Between a fuse jaw and a cable lug, 160 A passes through this bar. Datum: jaw's centre; y toward the cable.

1. The jaw's foot, 13 wide and 9.3 long, is joined on top at y 0.
2. A steel spring strap, 8 wide, passes beneath, centred on y −0.65. Its legs rise at x ±11.3. It slides on from the −y end and must not wander toward the cable.
3. A 3.5 mm screw at y 8.2 holds the bar to a plastic seat.
4. An M8 self-clinching nut, for a 10.5 mm hole, sits at y 23.9. The lug is clamped on top with 12 Nm.
5. Plastic shoulders at x ±11.7, from y 7.2 to 34.3, may take the torque.
6. A wall stands at y −8.2.
7. At most 3.5 A/mm² away from the lug.

Quantity: 360,000 a year.

I keep this a flat blank, because nothing in its job needs a bend. It is ETP copper, 2.5 mm thick, blanked and pierced in one stroke and then silvered.

The toe under the jaw is 18.5 mm wide, so the spring's legs pass outside it. Its 46 mm² carries 160 A at 3.5 A/mm². Past the strap the bar widens to 23 mm, and this step keeps the spring from sliding toward the cable. Beside the 3.9 mm screw hole 48 mm² is left. The nut's hole leaves only 31 mm², but there the cable lug lies flat on the bar and carries part of the current.

The 23 mm tail fits between the shoulders with 0.2 mm each side. Its straight edges are about 24 mm long within them, so 12 Nm becomes a pair of 500 N forces, and the screw is spared the twist. Corners have 2 mm radii.

The model, in FreeCAD:

```python
"""Terminal bar.

The jaw's centre, from which the brief measures, lies here at y 38.15. The underside is at z 0.
"""

import math

import FreeCAD as App
import Part
from FreeCAD import Vector

COPPER = 2.5
JAW_Y = 33.5
SPRING_W = 8
TOE_Y, TOE_W, TAIL_Y, TAIL_W, TAIL_END, TAIL_R = 30.5, 18.5, JAW_Y + SPRING_W + 0.2, 23, 71.5, 2
SCREW_Y = 46.3
SCREW_HOLE = 3.9
BOLT_Y = 62
NUT_HOLE = 10.5
BAR_HALF = [(TOE_W / 2, TOE_Y, TAIL_R), (TOE_W / 2, TAIL_Y, TAIL_R), (TAIL_W / 2, TAIL_Y + 2, TAIL_R), (TAIL_W / 2, TAIL_END, TAIL_R)]  # x, y, corner radius
BAR_OUTLINE = BAR_HALF + [(-x, y, r) for x, y, r in BAR_HALF[::-1]]


def rounded_outline(outline):
    """A flat blank from points (x, y, corner radius)."""
    points = [Vector(x, y, 0) for x, y, _ in outline]
    corners = []
    for i, (_, _, radius) in enumerate(outline):
        corner = points[i]
        back = (points[i - 1] - corner).normalize()
        ahead = (points[(i + 1) % len(points)] - corner).normalize()
        half_angle = back.getAngle(ahead) / 2
        setback = radius / math.tan(half_angle)
        middle = corner + (back + ahead).normalize() * (radius / math.sin(half_angle) - radius)
        corners.append((corner + back * setback, middle, corner + ahead * setback))

    edges = []
    for i, (start, middle, end) in enumerate(corners):
        edges.append(Part.LineSegment(corners[i - 1][2], start).toShape())
        edges.append(Part.Arc(start, middle, end).toShape())
    return Part.Face(Part.Wire(edges))


bar = rounded_outline(BAR_OUTLINE).extrude(Vector(0, 0, COPPER))
nut_hole = Part.makeCylinder(NUT_HOLE / 2, COPPER + 2, Vector(0, BOLT_Y, -1))
screw_hole = Part.makeCylinder(SCREW_HOLE / 2, COPPER + 2, Vector(0, SCREW_Y, -1))
bar = bar.cut(nut_hole).cut(screw_hole)

result = bar
Part.show(result)
```
